A technician must see from the front of a rack that a rectifier is running. The lamp's two leads solder into 0.9 mm holes, 2.54 apart, in a board whose top is the datum; it looks through a 3.4 mm hole on an axis 2.4 above the board, in a front wall whose inner face lies 8.5 ahead of the lead holes and whose outer face 10 ahead. It runs indoors, and 100,000 are needed a year.

A standard 3 mm green LED does this without a light guide, so it is bought with its leads bent at a right angle.

The bend puts the lens 2.4 above the board, in line with the hole. The leads run 5.6 forward to the flange. From there the body reaches 5.2 further, and its dome ends 0.8 in front of the wall, where it can be seen from the side as well.

The 3 mm body has 0.2 of play all round in the hole, so the front can be pushed on over it after soldering. The 3.8 flange is wider than the hole and stays 1.9 behind the wall.

The leads are 0.5 square and go 3 down from the board's top.

The model, in CadQuery:

```python
"""Green lamp. 3 mm LED with its leads bent down; the lens looks through the bezel."""

import cadquery as cq

BEZEL_D = 6
LAMP_Z = 9
LAMP_X = 4
BOARD_Z = 5
BOARD_T = 1.6
DECK = BOARD_Z + BOARD_T
PIN_DROP = 3
PINS = {"lamp": (0.9, [(0, 1.27), (0, -1.27)])}


def bent(plane, start, height, drop, thickness, radius):
    """Section of a strip bent down at x = 0, from its middle line and its inside radius."""
    half, outer = thickness / 2, radius + thickness
    return (
        plane.moveTo(start, height + half)
        .lineTo(half - outer, height + half)
        .tangentArcPoint((outer, -outer))
        .lineTo(half, -drop)
        .lineTo(-half, -drop)
        .lineTo(-half, height - half - radius)
        .tangentArcPoint((-radius, radius))
        .lineTo(start, height - half)
        .close()
    )


def across(y):
    """The (x, z) plane at y; it extrudes toward -y."""
    return cq.Workplane("XZ", origin=(0, y, 0))


height, flange = LAMP_Z - DECK, -LAMP_X - BEZEL_D + 4.4
base = cq.Workplane("YZ", origin=(flange, 0, height))
lamp = base.circle(1.5).extrude(-5.2).faces("<X").edges().fillet(1.4)
lamp = lamp.union(
    cq.Workplane("YZ", origin=(flange, 0, height)).circle(1.9).extrude(-1)
)
for _, y in PINS["lamp"][1]:
    lead = bent(across(y), flange - 0.5, height, PIN_DROP, 0.5, 0.5)
    lamp = lamp.union(lead.extrude(0.25, both=True))

result = lamp
```
